Between the flat deck of a patrol robot and the tapered housing above it, a raised surround must keep standing rainwater out of the electronics. The housing is lifted off for service, so the joint at the top has to part dry.

Datum: deck surface at the robot's middle.

- The deck is flat over 475 × 320 mm, has a 330 × 244 mm opening with 20 mm corners in its middle, and has four M6 screw points at x = ±190, y = ±120.
- A foam ring under the housing comes down on the surround's top edge. It is 12 mm wide, its centreline measures 441 × 297 mm, and its free underside would be at 35 mm. It should be squeezed by 3 mm.
- The housing's inner wall stands at x = ±231, y = ±160.
- A mast with its units and leads rises through the middle, reaching 160 mm along x and 94 mm along y.
- Sun, rain, −20 to 60 °C; 200 a year.

The top edge must stand at 38 mm to press 3 mm into the foam. That height also keeps the joint well above water on the deck.

I form it as a shallow ABS tray with a 3 mm wall, standing open side up. Its floor gives a wide face to bed on the deck in sealant and to take the four screws. Its wall becomes the sealing edge. Vacuum forming suits 200 a year and needs draft, so the walls flare by 3°: 440 × 296 mm at the deck, 444 × 300 mm at the top. The edge then runs along the middle of the foam, and 9 mm remain to the housing.

The router cuts a 330 × 244 mm opening to match the deck's, which leaves 5 mm beyond the leads along x and 28 mm beside the mast. The four 6.6 mm holes lie in the broad ends of the floor.

The part in build123d (millimetres):

```python
"""Collar, drawn upside down: its sealing edge lies on z = 0, and the face that beds on the deck at z = 38."""

import math
from build123d import *

WALL = 3  # formed ABS shells
CLEAR = {3: 3.4, 4: 4.5, 5: 5.5, 6: 6.6, 8: 9}  # clearance holes, ISO 273 medium
CORNERS = [(1, 1), (-1, 1), (-1, -1), (1, -1)]
DECK_POSTS = (380, 240)
DECK_OPENING = (330, 244, 20)
COLLAR = (444, 300, 38, 3, 3, 36, 6)  # it reaches up into the housing
DOWN = (Align.CENTER, Align.CENTER, Align.MAX)


def cos(degrees):
    return math.cos(math.radians(degrees))


def tan(degrees):
    return math.tan(math.radians(degrees))


def grid(across, along, centre=(0, 0)):
    return [(centre[0] + sx * across / 2, centre[1] + sy * along / 2) for sx, sy in CORNERS]


def holes(spots, diameter, depth=40, plane=Plane.XY, blind=False):
    """Holes square to a plane: that deep to both sides of it or, if blind, into it."""
    with Locations(*[plane.location * Pos(*spot) for spot in spots]):
        Cylinder(diameter / 2, depth if blind else 2 * depth, align=DOWN if blind else Align.CENTER, mode=Mode.SUBTRACT)


def frustum(length, width, height, slope_x, slope_y, corner, edge, inset=0, below=0):
    """A drafted block with round corners and top edge; inset moves every face in, below carries it on under z = 0."""
    with BuildPart() as body:
        for view, size, slope, mode in ((Plane.XZ, length, slope_x, Mode.ADD), (Plane.YZ, width, slope_y, Mode.INTERSECT)):
            flank = [(size / 2 - z * tan(slope) - inset / cos(slope), z) for z in (-below, height - inset)]
            with BuildSketch(view):
                Polygon(*flank, *[(-x, z) for x, z in flank[::-1]], align=None)
            extrude(amount=length + width, both=True, mode=mode)
        fillet([e for e in body.edges() if e.bounding_box().size.Z > 1], corner - inset)
        if edge:
            fillet(body.edges().group_by(Axis.Z)[-1], edge - inset)
    return body.part


def deck_opening():
    with BuildSketch() as opening:
        RectangleRounded(*DECK_OPENING)
    return opening.sketch


def shell(shape):
    """A formed cup, open at z = 0."""
    return frustum(*shape) - frustum(*shape, WALL, 1)


with BuildPart() as collar:
    add(shell(COLLAR))
    extrude(deck_opening(), COLLAR[2], mode=Mode.SUBTRACT)
    holes(grid(*DECK_POSTS), CLEAR[6], COLLAR[2] + 1)

result = collar.part
```
